We need the silver back of a monitor stand's column, 100,000 a year. Heights are from the desk; depths are behind the seam with the front shell, which is 106 mm wide and runs from 18.4 to 385 mm.

The steel spine's back lies 4 mm deep and is 79 mm wide, with M3 threads at (±21, 334). Screw heads stand 2.2 mm off it at (±20, 24) and (0, 46), and a screw's tip stands out 3.4 mm at (0, 355). The front shell's 2.9 mm tapping screws come from the front at x = ±44.7, heights 34, 150 and 280, and end their clamping 5 mm in front of the seam. A 51 mm cable ring passes at 97 mm; its 59 mm flange lies on the spine. A PC frame reaches the spine with two lips 56 mm wide, at 193 to 213 and 359 to 379 mm. The handle's grip, 99 mm long and 10 mm high, lies flush in the top and reaches 3.3 mm deep.

A large, thin, visible cover with many seats is a job for injection moulding. I use ABS with 2 mm walls and paint it silver.

The back is bowed, 5 mm deep at the sides and 9 mm in the middle. That leaves 3 mm over the spine at the centre and 2.4 mm at x = 20, enough for the 2.2 mm screw heads. Two ribs, 60 mm long, rest on the spine so that the wall doesn't give under a hand.

Two sunk seats with 2 mm floors take M3 screws into the spine. Six posts of 5.8 mm, with 2.3 mm pilot holes, stand 5 mm past the seam to meet the front shell's screws.

Two windows, 62 mm wide, let the PC frame's lips through. The upper one starts just below 350 mm, so it also frees the screw's tip at 355. The cable hole is 51.2 mm, and a notch in the top edge takes the grip.

The part in FreeCAD (millimetres):

```python
"""Rear shell, lying on its seam: y is the height from the desk, z the depth behind the seam.

The constants keep the stand's own axes, with y to the front and z up.
"""

from math import radians, sqrt, tan

import FreeCAD as App
import Part
from FreeCAD import Vector

WALL, DRAFT = 2, 1  # mouldings
PILOT = 2.3
M3_CLEAR = 3.6
BASE_TOP = 18
COLUMN_W, COLUMN_TOP, SEAM_Y = 106, 385, -23
REAR_SIDE = 5
REAR_RISE = 4
RING_D, RING_Z = 51, 97
SPINE_Y = -27
SHELL_SCREWS = [(x, z) for x in (-44.7, 44.7) for z in (34, 150, 280)]
REAR_SCREWS = [(x, 334) for x in (-21, 21)]
BOSS_Y = SEAM_Y + 5  # where the shells' bosses meet
ANCHOR_Z = 355
GRIP_L = 99
GRIP_W = 13.6
LEG_Y = -19.5
GRIP_SEAT_W = GRIP_L + 1.2
GRIP_SEAT_D = LEG_Y + GRIP_W / 2 + 0.4 - SEAM_Y
PC_H = 182
PC_Z = 285
PC_PLAY = 0.7
CRADLE_T = 1.2
CRADLE_LIP_W = 56
CRADLE_LIP = 20
CRADLE_Z = PC_Z + PC_PLAY
CRADLE_H = PC_H + 2 * (PC_PLAY + CRADLE_T)


def post(d, z0, z1, draft=DRAFT):
    """A round that is d across at z0 and narrows toward z1."""
    high = abs(z1 - z0)
    return Part.makeCone(
        d / 2, d / 2 - high * tan(radians(draft)), high, Vector(0, 0, z0), Vector(0, 0, z1 - z0)
    )


def outline(length, width, r, z):
    """A rectangle around the z axis, with round corners if r is not 0."""
    x, y = length / 2 - r, width / 2 - r
    corners = [Vector(x, y, z), Vector(-x, y, z), Vector(-x, -y, z), Vector(x, -y, z)]
    if not r:
        return Part.makePolygon(corners + corners[:1])
    arcs = [
        Part.makeCircle(r, corner, Vector(0, 0, 1), 90 * i, 90 * (i + 1))
        for i, corner in enumerate(corners)
    ]
    edges = []
    for arc, following in zip(arcs, arcs[1:] + arcs[:1]):
        edges += [arc, Part.makeLine(arc.Vertexes[-1].Point, following.Vertexes[0].Point)]
    return Part.Wire(edges)


def slab(length, width, r, z0, z1, draft=DRAFT):
    """A block with round corners that is length x width at z0 and narrows toward z1."""
    inward = abs(z1 - z0) * tan(radians(draft))
    start = outline(length, width, r, z0)
    end = outline(length - 2 * inward, width - 2 * inward, r - inward if r else 0, z1)
    return Part.makeLoft([start, end], True, True)


def crown_radius(width, rise):
    return (width**2 / 4 + rise**2) / (2 * rise)


def crown_height(x, side, rise, width=COLUMN_W):
    radius = crown_radius(width, rise)
    return side + rise - radius + sqrt(radius**2 - x**2)


def crown(side, rise, inset=0, width=COLUMN_W):
    """All that lies under an arch which stands side high at its edges and rise more in the middle."""
    radius = crown_radius(width, rise)
    cylinder = Part.makeCylinder(radius - inset, 1000, Vector(0, 0, -500))
    cylinder.rotate(Vector(0, 0, 0), Vector(1, 0, 0), 90)
    cylinder.translate(Vector(0, 0, side + rise - radius))
    return cylinder


def crowned(bottom, top, side, rise, inset=0, width=COLUMN_W, edge=0.8):
    """The body of a column shell or cover, or with inset the room in it."""
    body = slab(width - 2 * inset, top - bottom - 2 * inset, edge + 1.3, 0, side + rise + 1)
    body.translate(Vector(0, (bottom + top) / 2, 0))
    body = body.common(crown(side, rise, inset, width))
    arch = max(body.Faces, key=lambda face: face.CenterOfMass.z)
    return body.makeFillet(edge, arch.Edges)


def open_below(body):
    y = BASE_TOP + 0.4
    points = [(-10, -10), (y - 0.04 * 10, -10), (y + 0.04 * 20, 20), (-10, 20), (-10, -10)]
    profile = Part.makePolygon([Vector(-COLUMN_W, py, pz) for py, pz in points])
    below = Part.Face(profile).extrude(Vector(2 * COLUMN_W, 0, 0))
    return body.cut(below)


def rear_body(inset=0):
    return crowned(BASE_TOP - 10, COLUMN_TOP, REAR_SIDE, REAR_RISE, inset)


web, boss = SEAM_Y - SPINE_Y, SEAM_Y - BOSS_Y
shell = open_below(rear_body().cut(rear_body(WALL)))

for x, z in SHELL_SCREWS:
    face = crown_height(x, REAR_SIDE, REAR_RISE)
    shell = shell.fuse(post(5.8, face - 1, boss, 0.6).translated(Vector(x, z, 0)))
    shell = shell.cut(post(PILOT, boss, face - 0.7 * WALL, 0.6).translated(Vector(x, z, 0)))

for z in (40, 160):  # ribs on the spine
    shell = shell.fuse(slab(60, 1.2, 0, REAR_SIDE + REAR_RISE - 1.6, web).translated(Vector(0, z, 0)))

for x, z in REAR_SCREWS:
    shell = shell.fuse(post(10.4, web + 3.6, web).translated(Vector(x, z, 0)))
    shell = shell.cut(post(7, web + 6, web + WALL).translated(Vector(x, z, 0)))
    shell = shell.cut(Part.makeCylinder(M3_CLEAR / 2, 40, Vector(x, z, -20)))

for low, top in (
    (CRADLE_Z - CRADLE_H / 2, CRADLE_Z - CRADLE_H / 2 + CRADLE_LIP),
    (ANCHOR_Z - 4, CRADLE_Z + CRADLE_H / 2),
):  # windows for the cradle's lips
    window = slab(CRADLE_LIP_W + 6, top - low + 3, 5, 0, 10)
    shell = shell.cut(window.translated(Vector(0, (low + top) / 2, 0)))

# seat of the grip
seat = slab(GRIP_SEAT_W, 8, 0, 0, GRIP_W + 0.8 - GRIP_SEAT_D)
shell = shell.cut(seat.translated(Vector(0, COLUMN_TOP, 0)))

shell = shell.cut(post(RING_D + 0.5, 0, 10).translated(Vector(0, RING_Z, 0)))

result = shell.removeSplitter()
Part.show(result)
```
